This is the outer skin on the left of a rover's hull, five a year. It must keep out rain and stones, and come off after a knock.

Sizes are (x, z): x rearward from the box front, z from the ground. The frame's flat outer face is 278 mm from the middle plane, with windows from z = 298 to 406 at x = 40 to 145, 205 to 352, 373 to 520 and 580 to 745. M8 threads: (11, 411), (-31, 366), (-68, 316), (768, 409), (806, 366), (834, 322), (834, 256), and z = 416 and 332 at x = 175 and 550. M4: (-38, 316), (-25, 306). One M8 faces forward, 264 from the middle, z = 310.

The front stands at x = -88 up to z = 330, then slopes back at 47 degrees from level to the top, z = 438. The front door's edge is 250 from the middle; from 30 up the slope it is 264, with the door's back 3 off the frame. Other edges: track plate, z = 283 from x = -14 to 560 and z = 239 from 590; nose corner, (-86, 286) to (-16, 255); rear wing, (765, 438) to (843, 345); rear wall, x = 850 below the wing.

A skin that takes knocks and bolts flat to a frame suits 2 mm S235: laser-cut, bent and powder coated. It lies on the frame in non-setting sealant, so it seals without a gasket and can still be taken off.

Two 28 mm flanges turn round the front and the slope and cover the frame's corner. The front one ends 252 mm from the middle, 2 mm short of the door. The sloped one ends there too, and the door's wider part passes over it with 1 mm to spare. A small seam at the knee lets each flange bend on its own.

The outline follows the neighbours: 2 mm above the track plate, 1 mm above the nose corner, and a slanted rear edge about 1 mm from the wing. It runs from x = -90 to 854, 4 mm past the rear wall.

Holes of 9 mm take the M8 bolts and 4.5 mm the M4 screws. There are also six 2.5 mm holes near the top edge. Nothing is fitted in them; they lie on solid frame, beside or above its windows, so the sealant behind them keeps the rain out. Cut edges are broken by 0.3 mm for the hands that lift it.

The part in CadQuery (millimetres):

```python
"""Left side panel.

x is the brief's x, and y is its z, up from the ground. z = 0 is the outer face, 280 from the middle plane;
the flanges run toward -z, to the middle. The right panel is drawn first and then mirrored.
"""

import math
import cadquery as cq

CLEAR = {3: 3.4, 4: 4.5, 5: 5.5, 6: 6.6, 8: 9, 10: 11, 12: 13}
SHEET = 2
BEND = 2 * SHEET
SEAM = 0.3
EDGE_BREAK = 0.3  # on the cut edges that a hand meets, where the piece is too large or thin to tumble
HALF = 280
NOSE_X, NOSE_Z, SLOPE = -90, 331, 47
SILL_Z = 241
HULL_TOP = 438
FLANGE_W = 28
TAIL_X, TAIL_Z, TAIL_TOP_X = 854, 330, 764
CORNER_Z, CORNER_X, CORNER_LOW_Z = 287, -16, 256
NOSE_BOLTS = [(11, 411), (-31, 366), (-68, 316)]
TAIL_BOLTS = [(768, 409), (806, 366), (834, 322), (834, 256)]
FRONT_BOLT_OUT, FRONT_BOLT_Z = 264, 310
PANEL_SCREWS = [(-38, 316), (-25, 306)]
BRACE_X, BRACE_BOLT_Z = (175, 550), (416, 332)
BRACE_BOLTS = [(x, z) for x in BRACE_X for z in BRACE_BOLT_Z]
PIN_HOLES, PIN_HOLE = [*[(x + dx, 404) for x in BRACE_X for dx in (-5, 5)], (734, 417), (743, 417)], 2.5
PLATE_TOP = 285
INNER_STEP = (560, 590)


def sin(angle):
    return math.sin(math.radians(angle))


def cos(angle):
    return math.cos(math.radians(angle))


def tan(angle):
    return math.tan(math.radians(angle))


def slope(v, w=0):
    """(x, z) of a point v up the nose's slope and w out from it."""
    return NOSE_X + v * cos(SLOPE) - w * sin(SLOPE), NOSE_Z + v * sin(SLOPE) + w * cos(SLOPE)


def knee_v(w):
    """Where the slope meets the upright front, for a skin that stands w out from both."""
    return -w * tan((90 - SLOPE) / 2)


def slope_top_v(w, z):
    return (z - NOSE_Z - w * cos(SLOPE)) / sin(SLOPE)


def flange(a, b, length):
    """A plain flange with its bend, along the edge a to b, which has the metal on its right;
    length is over the outside of its bend."""
    along = cq.Vector(*b) - cq.Vector(*a)
    plane = cq.Plane(origin=(*a, 0), xDir=(-along.y, along.x, 0), normal=along)
    inner = BEND - SHEET
    return (
        cq.Workplane(plane)
        .moveTo(0, 0)
        .threePointArc((BEND * sin(45), BEND - BEND * cos(45)), (BEND, BEND))
        .lineTo(BEND, length)
        .lineTo(inner, length)
        .lineTo(inner, BEND)
        .threePointArc((inner * sin(45), BEND - inner * cos(45)), (0, SHEET))
        .close()
        .extrude(along.Length)
    )


def is_rim(edge):
    """The long cut edges of the outline and the flanges, without the lines where the sheet bends."""
    centre = edge.Center()
    at_bend = centre.x < 0 and centre.y > CORNER_Z and centre.z < BEND + 0.1
    return edge.Length() > 10 and not at_bend


front, low, high = NOSE_X + BEND, knee_v(-BEND), slope_top_v(0, HULL_TOP)
knee, crest = slope(low, -BEND), slope(slope_top_v(-BEND, HULL_TOP), -BEND)

# a third number rounds that corner
outline = [
    (front, CORNER_Z),
    (CORNER_X, CORNER_LOW_Z, 2),
    (CORNER_X, PLATE_TOP, 5),
    (INNER_STEP[0] + 1, PLATE_TOP, 8),
    (INNER_STEP[1] + 1, SILL_Z, 5),
    (TAIL_X, SILL_Z, 8),
    (TAIL_X, TAIL_Z, 5),
    (TAIL_TOP_X, HULL_TOP),
    crest,
    knee,
]
panel = cq.Workplane("XY").polyline([p[:2] for p in outline]).close().extrude(SHEET)
for x, y, radius in (p for p in outline if len(p) == 3):
    panel = panel.edges(cq.selectors.NearestToPointSelector((x, y, SHEET / 2))).fillet(radius)

for diameter, points in (
    (CLEAR[8], NOSE_BOLTS + TAIL_BOLTS + BRACE_BOLTS),
    (CLEAR[4], PANEL_SCREWS),
    (PIN_HOLE, PIN_HOLES),
):
    panel = panel.cut(cq.Workplane("XY").pushPoints(points).circle(diameter / 2).extrude(SHEET))

front_bolt = (
    cq.Workplane("YZ", origin=(NOSE_X, 0, 0))
    .center(FRONT_BOLT_Z, HALF - FRONT_BOLT_OUT)
    .circle(CLEAR[8] / 2)
    .extrude(SHEET)
)
panel = (
    panel.union(flange((front, CORNER_Z), (front, knee[1] - SEAM), FLANGE_W))
    .union(flange(slope(low + SEAM, -BEND), slope(high - SEAM, -BEND), FLANGE_W))
    .cut(front_bolt)
)

# screw holes and bend reliefs stay square
panel = panel.edges("%LINE").filter(is_rim).chamfer(EDGE_BREAK)

result = panel.mirror("XY")
```
